- Frame of a bench vacuum pump, 2,000 a year, indoors at 5–40 °C.
- x across and z up from the shaft axis, y from the front end; rear end y 242.
- Both ends: bearing carriers with 79.87 mm spigots 3 mm long, M5 screws at (±39, ±28); grilles, 3.9 mm tapping screws at (±50.5, ±36).
- Stator 80 mm across, y 12–32; its leads go down.
- Three heads at y 53, 128, 203 on z 50: 67.6 mm spigots, 4.2 mm deep with their seal; 4 mm pegs at x 16.5, 35.3 mm forward. 56 × 15 mm rod ends, drafted to 55.4 mm across at their faces, drop in here.
- M4 head screws: x 35, y 8/83/113/190; x −30, y 23/98/158/174/233.
- Underneath: supply 56×176×28 mm, M3 at y 51, 191; feet, M5 at x ±42, y 30, 212.
- Protective earth for frame, supply and cover: lugs under M4 screws in the rear end, at x ±38, z 45.
- Cover over the heads: its legs end 0.6 mm above shoulders at z 40, on both sides of a 90 mm wide deck.
- Cooling air flows lengthwise. Each head pulls up 171 N.

Tunnel, air ducts and supply bay all run the full length, so one extrusion die can form them together. At 2,000 a year that is easier to pay back than a casting tool of this length. I use 6063-T6 and machine the seats, openings and holes.

The 78 mm tunnel is bored to 79.92 mm for the first 32 mm. The 80 mm stator shrinks in with 0.08 mm of interference, stops on the step, and is locked by an M5 screw from above. The front carrier's spigot enters the same bore, which keeps bearing and stator on one axis. A notch in the tunnel floor lets the motor leads down into the bay.

Openings of 60 mm in the deck pass the 56 × 15 mm rod ends with 1.3 mm to spare at their corners. Counterbores of 67.8 mm, 4.2 mm deep, seat the heads.

The floor is 4 mm thick, and 7.5 mm at the feet for their M5 threads.

The model, in build123d:

```python
"""Body. Here z counts from the bench, so the shaft axis lies at z = 90."""

import math
from build123d import *

length = 242
half_w = 59.25
side_r = 400
floor_z = 8
axis_z = 90
seam_z = 130
deck_z = 140
top_z = 190
wall = 4
apron_z = 50
skim = 0.5
waist_x, waist_r = 54.5, 320  # the floors of the side grooves lie on a hollow arc
rib_h, rib_pitch = 7.2, 14.25
rib_zs = [axis_z + k * rib_pitch for k in range(-2, 3)]
tunnel_d, motor_d, deck_w, opening_d = 78, 80, 90, 60
motor_seat_d, stator_screw_y = motor_d - 0.08, 14.5  # the stator is shrunk in and locked by a set screw
notch_w, notch_l = 14, 10.6  # the motor's leads go down into the bay behind the front carrier, away from the fan
head_screws = [(35, y) for y in (8, 83, 113, 190)] + [(-30, y) for y in (23, 98, 158, 174, 233)]
head_thread = 12
carrier_screws = [(x, z) for x in (-39, 39) for z in (-28, 28)]  # about the shaft
grille_screws = [(x, axis_z + z) for x in (-50.5, 50.5) for z in (-36, 36)]
pilot_d, pilot_depth, end_thread = 3.1, 13, 14
body_earths, cover_earth, earth_thread = [(38, 135), (-38, 135)], (-50, 137), 9  # in the rear ends
pitches = {3: 0.5, 4: 0.7, 5: 0.8, 6: 1}
foot_ys = (30, length - 30)
foot_screw_x, pad_z = 42, 15.5
supply_screws = [(0, length / 2 + y) for y in (-70, 70)]
stage_ys = (53, 128, 203)
motor_y = 12
stack_l = 20
flange_d = 88
nest_d = 67.8
nest_depth = 4.2
key_r = 39
key_angle = 25
peg_d = 4
peg_l = 4
key_x, key_y = key_r * math.sin(math.radians(key_angle)), -key_r * math.cos(math.radians(key_angle))
BASE = (Align.CENTER, Align.CENTER, Align.MIN)
HANG = (Align.CENTER, Align.CENTER, Align.MAX)
FRONT = Rot(90, 0, 0)
BACK = Rot(-90, 0, 0)
far_end = Pos(0, length, 0) * Rot(0, 0, 180)


def tan(degrees):
    return math.tan(math.radians(degrees))


def turned(profile):
    """Revolves points (radius, height); a third number rounds that corner."""
    with BuildPart() as part:
        with BuildSketch(Plane.XZ) as sketch:
            Polygon(*[point[:2] for point in profile], align=None)
            for r, z, rounding in [point for point in profile if len(point) > 2]:
                fillet(sketch.vertices().sort_by_distance((r, z))[0], rounding)
        revolve(axis=Axis.Z)
    return part.part


def drilled(d, depth):
    return turned([(0, 0), (d / 2, 0), (d / 2, -depth), (0, -depth - d / 2 / tan(70))])


def tapped(d, depth):
    """A blind thread, drilled three pitches deeper."""
    core, end = (d - pitches[d]) / 2, -depth - 3 * pitches[d]
    return turned([(0, 0), (d / 2, 0), (d / 2, -depth), (core, -depth), (core, end), (0, end - core / tan(70))])


def box2d(x0, x1, y0, y1, mode=Mode.ADD):
    """Adds a rectangle, given by its edges, to the open sketch."""
    with Locations(((x0 + x1) / 2, (y0 + y1) / 2)):
        Rectangle(abs(x1 - x0), abs(y1 - y0), mode=mode)


def corners(sketch):
    """The vertices at which an outline has a sharp kink."""
    ways = lambda v: [e.tangent_at(e.param_at_point(v)) for e in sketch.edges() if any(v.is_same(w) for w in e.vertices())]
    return [v for v in sketch.vertices() if len(w := ways(v)) == 2 and w[0].cross(w[1]).length > 0.3]


def barrel(inset, z0, z1):
    """What lies between the two bowed sides, from z0 to z1."""
    with BuildSketch() as sketch:
        box2d(-70, 70, z0, z1)
        for side in (-1, 1):
            with Locations(Pos(side * (half_w - side_r), axis_z) * Rot(0, 0, 90)):
                Circle(side_r - inset, mode=Mode.INTERSECT)
    return sketch.sketch


def body_section():
    waists = [Pos(side * (waist_x + waist_r), axis_z) * Rot(0, 0, 90) for side in (-1, 1)]
    with BuildSketch() as grooves:
        box2d(-70, 70, apron_z, seam_z + skim)
        with Locations([(0, z) for z in rib_zs]):
            Rectangle(150, rib_h, mode=Mode.SUBTRACT)
    with BuildSketch() as hollows:
        with Locations(waists):
            Circle(waist_r)
        add(grooves.sketch, mode=Mode.INTERSECT)
    with BuildSketch() as ducts:  # two air ducts and the bay of the power supply
        add(barrel(wall, floor_z + wall, seam_z - 10))
        with Locations(waists):
            Circle(waist_r + wall, mode=Mode.SUBTRACT)
        with Locations((0, axis_z)):
            Circle(flange_d / 2, mode=Mode.SUBTRACT)
            with Locations(carrier_screws):
                Circle(5.5, mode=Mode.SUBTRACT)
        box2d(-39, 39, 115, seam_z, Mode.SUBTRACT)
        for side in (-1, 1):
            Polygon(*[(side * x, z) for x, z in ((38, 57), (55, 46), (55, 56), (38, 66))][::side], align=None, mode=Mode.SUBTRACT)
            box2d(side * (foot_screw_x - 6), side * 60, floor_z, pad_z, Mode.SUBTRACT)
        fillet(corners(ducts.sketch), 1)
    with BuildSketch() as section:
        add(barrel(0, floor_z, seam_z + skim))
        box2d(-deck_w / 2, deck_w / 2, seam_z, deck_z + skim)
        add(hollows.sketch, mode=Mode.SUBTRACT)
        fillet([v for v in corners(section.sketch) if abs(v.Y - apron_z) > 1], 0.5)
        add(ducts.sketch, mode=Mode.SUBTRACT)
        with Locations((0, axis_z)):
            Circle(tunnel_d / 2, mode=Mode.SUBTRACT)
    return section.sketch


foot_screws = [(side * foot_screw_x, y) for side in (-1, 1) for y in foot_ys]
earths = [Pos(x, length, z) * BACK for x, z in (*body_earths, cover_earth)]
opening_z, spigot_l = 113, 3

with BuildPart() as body:
    with BuildSketch(Plane.XZ):
        add(body_section())
        box2d(-70, 70, deck_z, top_z, Mode.SUBTRACT)
        for side in (-1, 1):
            box2d(side * deck_w / 2, side * 70, seam_z, top_z, Mode.SUBTRACT)
    extrude(amount=-length)
    with Locations([(key_x, y + key_y, deck_z) for y in stage_ys]):
        add(drilled(peg_d + 0.2, peg_l + 1), mode=Mode.SUBTRACT)
    with Locations((0, notch_l / 2, axis_z - motor_d / 2)):
        Box(notch_w, notch_l, 3 * wall, mode=Mode.SUBTRACT)
    with Locations([(0, y, deck_z) for y in stage_ys]):
        Cylinder(opening_d / 2, deck_z - opening_z, align=HANG, mode=Mode.SUBTRACT)
        Cylinder(nest_d / 2, nest_depth, align=HANG, mode=Mode.SUBTRACT)
    with Locations([(x, y, deck_z) for x, y in head_screws]):
        add(tapped(4, head_thread), mode=Mode.SUBTRACT)
    for end, seat in ((Pos(), motor_y + stack_l), (far_end, spigot_l + 1)):
        with Locations(end * Pos(0, 0, axis_z) * FRONT):
            Cylinder(motor_seat_d / 2, seat, align=HANG, mode=Mode.SUBTRACT)
            with Locations(carrier_screws):
                add(tapped(5, end_thread), mode=Mode.SUBTRACT)
        with Locations([end * Pos(x, 0, z) * FRONT for x, z in grille_screws]):
            add(drilled(pilot_d, pilot_depth), mode=Mode.SUBTRACT)
    with Locations((0, stator_screw_y, deck_z)):
        Cylinder(2.5, deck_z - axis_z, align=HANG, mode=Mode.SUBTRACT)
    with Locations(earths[:2]):
        add(tapped(4, earth_thread), mode=Mode.SUBTRACT)
    with Locations([(x, y, floor_z) for x, y in foot_screws]):
        Cylinder(2.5, pad_z - floor_z, align=BASE, mode=Mode.SUBTRACT)
    with Locations([(x, y, floor_z) for x, y in supply_screws]):
        Cylinder(1.7, wall, align=BASE, mode=Mode.SUBTRACT)

result = body.part
```
